Heights are from the underside of the frame's bowl.
- Job: carries a spool outside and a trigger actuator inside, and guides the sliding parts above.
- Frame: a floor 3 mm thick with an 18.3 mm hole; four M3 screws from above on a 31 mm circle.
- Spool: two bearings 25 × 37 × 7 with a 3.7 mm ring between; top face at -5.5, inner rings 28.8 mm outside. A 25 mm circlip holds them.
- Belt pull: up to 160 N sideways at -18.5. A tension screw bears on the axle at -29.5.
- Actuator: 18 mm across, face at -9, two M2 threads 13.2 mm apart. Its 4 mm plunger reaches +14, draws down 16 mm and takes a 2 × 6 mm cross pin at +11.5, fitted last; the pin is up to 2.4 mm across before driving.
- A 5.95 mm rod slides inside, a collar with a 9.3 mm bore outside. A cap must stop at +60.5.
- Five a year.

Spool, rod and collar must share one axis, so this is one turned piece of 6061 aluminium.

A 40 mm flange, 5 mm thick, takes the M3 threads, and an 18 mm pilot centres it in the frame. Below it a 27.5 mm shoulder, 0.5 mm high, touches only the bearing's inner ring. The 25 mm journal is bored to 18.2 mm for the actuator, which leaves a 3.4 mm wall. The belt's 160 N, 13.5 mm below the flange, bends it with about 2 MPa. The journal runs 9 mm past the bearings, to give the circlip its groove and the tension screw its seat.

Above, a 9 mm nose guides the collar outside and the rod in a 6 mm bore, and its end stops the cap. Round the plunger the bore widens to 7 mm, so the 6 mm pin can travel. That leaves a 1 mm wall, the thinnest here. The pin goes in through a 2.5 mm cross hole.

The part in FreeCAD (millimetres):

```python
"""Axle. Its origin is on its axis, 31 mm above the underside of the frame's bowl."""

import math

import FreeCAD as App
import Part
from FreeCAD import Vector

M2_CLEAR = 2.4
LEAD_IN = 0.4
BOWL_DEPTH = 31
BOWL_FLOOR = 3
LINE_Z = -40
DRUM_W = 8
SPOOL_FLANGE_T = 2
TEETH_W = 7
BELT_FLANGE_T = 1.2
BELT_Z = LINE_Z - DRUM_W / 2 - SPOOL_FLANGE_T - TEETH_W / 2
SPOOL_BOTTOM = BELT_Z - TEETH_W / 2 - BELT_FLANGE_T
MAIN_BORE = 25
AXLE_FLANGE_D, AXLE_FLANGE_T, AXLE_SHOULDER_D, AXLE_SHOULDER_H, AXLE_SCREW_R = 40, 5, 27.5, 0.5, 15.5
AXLE_PILOT_D, AXLE_NOSE_D, AXLE_TAIL, AXLE_LEAD_IN, AXLE_BORE, AXLE_SCREWS = 18, 9, 9, 1, 18.2, 4
CIRCLIP_GROOVE_D = 23.9
CIRCLIP_GROOVE_W = 1.3
ACTUATOR_Z = -40
ACTUATOR_SCREW_R = 6.6
PLUNGER_OUT = 23
PLUNGER_EYE = 2.5
PIN_ROOM = 7
PIN_ACCESS = 2.5
ROD_BORE = 6
CAP_Z = 46.5
CAP_TRAVEL = 17
NOSE_TOP = CAP_Z - CAP_TRAVEL
AXLE_END = SPOOL_BOTTOM - AXLE_TAIL
PLUNGER_TOP = ACTUATOR_Z + PLUNGER_OUT
PIN_Z = PLUNGER_TOP - PLUNGER_EYE


def circles(part, d):
    edges = [e for e in part.Edges if isinstance(e.Curve, Part.Circle) and abs(2 * e.Curve.Radius - d) < 0.001]
    return sorted(edges, key=lambda e: e.CenterOfMass.z)


def cylinder(d, start, end, x=0, y=0):
    return Part.makeCylinder(d / 2, end - start, Vector(x, y, start))


def polar_holes(d, start, end, radius, count, start_angle=0):
    holes = []
    for i in range(count):
        angle = math.radians(start_angle + i * 360 / count)
        holes.append(cylinder(d, start, end, radius * math.cos(angle), radius * math.sin(angle)))
    return holes


# Carries the spool outside and the actuator inside; its nose guides the push rod and the collar, and stops the cap
flange = -BOWL_DEPTH - AXLE_FLANGE_T
steps = (
    (MAIN_BORE, AXLE_END, flange - AXLE_SHOULDER_H),
    (AXLE_SHOULDER_D, flange - AXLE_SHOULDER_H, flange),
    (AXLE_FLANGE_D, flange, -BOWL_DEPTH),
    (AXLE_PILOT_D, -BOWL_DEPTH, BOWL_FLOOR - BOWL_DEPTH),
    (AXLE_NOSE_D, BOWL_FLOOR - BOWL_DEPTH, NOSE_TOP),
)
solids = [cylinder(d, start, end) for d, start, end in steps]
part = solids[0].multiFuse(solids[1:]).removeSplitter()
part = part.makeChamfer(AXLE_LEAD_IN, [circles(part, MAIN_BORE)[0]])
part = part.makeChamfer(LEAD_IN, [circles(part, d)[-1] for d in (AXLE_PILOT_D, AXLE_NOSE_D)])

groove = cylinder(2 * MAIN_BORE, SPOOL_BOTTOM - CIRCLIP_GROOVE_W, SPOOL_BOTTOM)
groove = groove.cut(cylinder(CIRCLIP_GROOVE_D, SPOOL_BOTTOM - CIRCLIP_GROOVE_W, SPOOL_BOTTOM))
part = part.cut(groove)

part = part.cut(cylinder(AXLE_BORE, AXLE_END, ACTUATOR_Z))
part = part.makeChamfer(LEAD_IN, [circles(part, AXLE_BORE)[0]])

part = part.cut(cylinder(ROD_BORE, ACTUATOR_Z, NOSE_TOP))
part = part.cut(Part.makeCone(ROD_BORE / 2, ROD_BORE / 2 + LEAD_IN, LEAD_IN, Vector(0, 0, NOSE_TOP - LEAD_IN)))
for hole in polar_holes(M2_CLEAR, ACTUATOR_Z, NOSE_TOP, ACTUATOR_SCREW_R, 2):
    part = part.cut(hole)
for hole in polar_holes(3, flange, NOSE_TOP, AXLE_SCREW_R, AXLE_SCREWS, 45):
    part = part.cut(hole)

# Room for the drive pin, and the cross hole through which it is pressed in
part = part.cut(cylinder(PIN_ROOM, ACTUATOR_Z, PLUNGER_TOP))
part = part.cut(Part.makeCylinder(PIN_ACCESS / 2, 2 * AXLE_NOSE_D, Vector(0, -AXLE_NOSE_D, PIN_Z), Vector(0, 1, 0)))

result = part.removeSplitter()
Part.show(result)
```
